This part holds the fixed gear ring and the main bearing of a robot's shoulder. Datum: joint axis and the drum's end face, outward positive.

- Drum: recess Ø128, floor at −8 with eight M5 threads on Ø105; bore Ø93 behind.
- Bearing: outside Ø120, 15 thick, inner face at −2, held by those eight screws.
- Gear ring: outside Ø85, 10 thick, outer face at −23.8; twelve M4 screws and two Ø4 pins on Ø75. Peak torque 217 N m. The flexible cup inside needs Ø65.
- Cables: a sleeve 9 × 21 mm passes along the axis at radius 64.5.
- Moving arm: bore Ø142.4 from 0.8 to 4.3, then Ø143. Its lug, radius 62 to 78 and 14.7 wide, stands from 4.3 to 12. It swings 235°, opposite the cables at mid-swing, and must be stopped by Ø10 × 8.5 urethane bumpers, which it meets 1.2° past each end. The joint's peak torque presses there with 3.3 kN; a run-in at full speed hits harder.

Dust must stay out as far as IP40 asks: nothing of 1 mm or more may get in. 400 yearly.

Gear ring and bearing must share one axis, so a single turned piece centres both: the ring in a Ø85 register 3.5 mm deep, the bearing in a Ø120 seat. The flange is Ø127.85 and lies free in the Ø128 recess, so the drum's bore can't pull them out of line.

A rim of Ø141.4 runs inside the arm's bore with a 0.5 mm gap and makes a labyrinth: nothing of 1 mm gets through, but fine dust can.

A collar 8.6 mm wide stands outside the bearing up to +12. A track 10 mm wide at radius 65 is milled through it for the lug, and the track's round ends back the bumpers, which must be glued in, as the ends are open toward the lug. Behind each bumper about 35 mm of collar remains: 3,300 N / (35 × 8.6 mm²) = 11 MPa at peak torque; a full-speed blow is to be tested.

The cables get a 22 × 10 mm window in the remaining sector. The collar's ends are set back from it and rounded, so the harness doesn't rub on an edge. 7075-T6 suits threads and stop.

The model, in CadQuery:

```python
"""A2 gear housing."""

import math
import cadquery as cq

RANGE = (-135, 100)
WALL = 4.5
LEAD = 0.5
EDGE = 0.3  # the chamfer on small pieces
BELL = 78
SLOT = 200  # the harness's angle
HOUSING = 92

# The stop: the buffer's diameter; the collar's width; the lug's half width, in degrees
BUFFER, STOP_COLLAR, LUG = 10, 8.6, 6.5
SET_BACK = 3  # the collar ends so far back from the harness

CUP_OD, CUP_WIDE, CUP_PCD, CUP_SCREWS, CUP_SCREW = 85, 10, 75, 12, 4
CUP_LENGTH, CUP_PITCH_D, CUP_PROUD = 37, 63.5, 5.2
SPLINE_PIN = (4, 18)
BEARING_OD, BEARING_PITCH, BEARING_PCD = 120, 85, 105

HOUSING_SEAT = -8
BEARING_SEAT = -2
HOUSING_PLAY = 0.15
COLLAR, RIM_LOW, RIM_TOP, RIM_GAP = 4, 0.4, 3.5, 0.5  # the gear housing's wall round the bearing, and its rim, which runs in the arm's bell as a labyrinth
STOP_TOP, OVERRUN = 12, 1.2  # a lug in the bell meets a urethane buffer so many degrees past each end of the range
SLOT_WIDE = 10
WINDOW, WINDOW_EDGE = (22, 3.25), 1.5  # the cables' way through a gear housing: its length and corners; the radius on the collar's edge there
SLEEVE = 9
M4_PITCH, M5_CLEARANCE = 0.7, 5.5
DRILL_POINT = 140


def polar(radius, angle):
    return radius * math.cos(math.radians(angle)), radius * math.sin(math.radians(angle))


def chamfered(points):
    """A half section whose corners (radius, height, chamfer) are broken."""
    section = []
    for before, (r, z, *size), after in zip(points[-1:] + points, points, points[1:] + points[:1]):
        for other in (before, after) if size else ():
            step = size[0] / math.hypot(other[0] - r, other[1] - z)
            section.append((r + (other[0] - r) * step, z + (other[1] - z) * step))
        section += [] if size else [(r, z)]
    return section


def arc_slot(plane, radius, start, end, wide):
    def spot(r, angle, past=0):
        (x, y), (dx, dy) = polar(r, angle), polar(past, angle + 90)
        return x + dx, y + dy

    inner, outer, middle = radius - wide / 2, radius + wide / 2, (start + end) / 2
    return (
        plane.moveTo(*spot(outer, start))
        .threePointArc(spot(outer, middle), spot(outer, end))
        .threePointArc(spot(radius, end, wide / 2), spot(inner, end))
        .threePointArc(spot(inner, middle), spot(inner, start))
        .threePointArc(spot(radius, start, -wide / 2), spot(outer, start))
        .close()
    )


def stepped_hole(d, depth, core, core_depth):
    """A hole that goes up from height 0, with a narrower drilled end."""
    tip = core_depth + core / 2 / math.tan(math.radians(DRILL_POINT / 2))
    section = [(0, -0.2), (d / 2, -0.2), (d / 2, depth), (core / 2, depth), (core / 2, core_depth), (0, tip)]
    return cq.Workplane("XZ").polyline(section).close().revolve(360, (0, 0), (0, 1)).val()


# The height of the circular spline's face that looks toward the cup
seat = BEARING_SEAT - (CUP_LENGTH - CUP_PROUD - CUP_WIDE)
inside, relief = CUP_PITCH_D / 2 + 1.25, BEARING_PITCH / 2 + 3.5
flange, body = (BEARING_OD + 2 * COLLAR - HOUSING_PLAY) / 2, HOUSING / 2
rim, collar = BELL - WALL - 2.3 - RIM_GAP, BEARING_OD / 2 + 0.7

section = [
    (inside, seat), (CUP_OD / 2, seat), (CUP_OD / 2, seat - 3.5, LEAD), (body, seat - 3.5, LEAD), (body, HOUSING_SEAT), (flange, HOUSING_SEAT, LEAD),
    (flange, RIM_LOW), (rim, RIM_LOW, EDGE), (rim, RIM_TOP, EDGE), (collar + STOP_COLLAR, RIM_TOP), (collar + STOP_COLLAR, STOP_TOP, LEAD),
    (collar, STOP_TOP, LEAD), (collar, RIM_TOP), (BEARING_OD / 2, RIM_TOP - 1), (BEARING_OD / 2, BEARING_SEAT), (relief, BEARING_SEAT),
    (relief, BEARING_SEAT - 0.8), (inside, BEARING_SEAT - 0.8, LEAD),
]
housing = cq.Workplane("XZ").polyline(chamfered(section)).close().revolve(360, (0, 0), (0, 1))

# Track of the stop lug: what is left of the collar beside it backs the two buffers
high = STOP_TOP - RIM_TOP
radius = (BEARING_OD + BUFFER) / 2
half = (RANGE[1] - RANGE[0]) / 2 + OVERRUN + LUG + math.degrees(math.asin(BUFFER / 2 / radius))
track = arc_slot(cq.Workplane("XY", origin=(0, 0, RIM_TOP)), radius, 180 - SLOT - half, 180 - SLOT + half, BUFFER).extrude(high + 0.2)
housing = housing.cut(track)

# Window for the harness
long, corner = WINDOW
middle = (BEARING_OD + SLEEVE) / 2 - 0.25
window = (
    cq.Workplane("XY", origin=(middle, 0, HOUSING_SEAT - 0.5))
    .rect(SLOT_WIDE, long)
    .extrude(STOP_TOP - HOUSING_SEAT + 0.5)
    .edges("|Z")
    .fillet(corner)
    .rotate((0, 0, 0), (0, 0, 1), -SLOT)
)
housing = housing.cut(window)

# Ends of the collar, which are rounded in plan and along their upper edge
tip = math.degrees((long / 2 + SET_BACK) / radius)
flank = 12 * math.sqrt(2)
x, y = polar(radius, tip)
(dx_out, dy_out), (dx_in, dy_in) = polar(flank, tip + 45), polar(flank, tip + 135)
side = [(x + dx_out, y + dy_out), (x, y), (x + dx_in, y + dy_in)]
ends = (
    cq.Workplane("XY", origin=(0, 0, RIM_TOP))
    .polyline(side + [(u, -v) for u, v in reversed(side)])
    .close()
    .extrude(high)
    .edges("|Z and (not >X) and (not <X)")
    .fillet(4)
    .edges("|Z and (>X or <X)")
    .fillet(corner)
)
lid = cq.Workplane("XY", origin=(radius, 0, STOP_TOP)).rect(44, 70).extrude(1)
ends = (
    ends.union(lid)
    .edges(cq.selectors.BoxSelector((radius - 20, -33, STOP_TOP - 0.1), (radius + 20, 33, STOP_TOP + 0.1)))
    .fillet(WINDOW_EDGE)
    .rotate((0, 0, 0), (0, 0, 1), -SLOT)
)
housing = housing.cut(ends)

# Bearing screws
bearing_screws = (
    cq.Workplane("XY", origin=(0, 0, HOUSING_SEAT - 0.2))
    .polarArray(BEARING_PCD / 2, 22.5, 360, 8)
    .circle(M5_CLEARANCE / 2)
    .extrude(BEARING_SEAT - HOUSING_SEAT + 0.4)
)
housing = housing.cut(bearing_screws)

# Circular spline screws
thread = 2.1 * CUP_SCREW + 1.6 * M4_PITCH
screw_hole = stepped_hole(CUP_SCREW, thread, CUP_SCREW - M4_PITCH, thread + 1.6 * M4_PITCH)
spline_screws = (
    cq.Workplane("XY", origin=(0, 0, seat))
    .polarArray(CUP_PCD / 2, 0, 360, CUP_SCREWS)
    .eachpoint(lambda loc: screw_hole.moved(loc), True)
)
housing = housing.cut(spline_screws)

# Circular spline dowels, midway between the circular spline's screws
pin_depth = SPLINE_PIN[1] / 2
pin_hole = stepped_hole(SPLINE_PIN[0], pin_depth, SPLINE_PIN[0] - 0.2, pin_depth + 0.6)
spline_dowels = (
    cq.Workplane("XY", origin=(0, 0, seat))
    .polarArray(CUP_PCD / 2, -180 / CUP_SCREWS, 360, 2)
    .eachpoint(lambda loc: pin_hole.moved(loc), True)
)
housing = housing.cut(spline_dowels)

result = housing
```
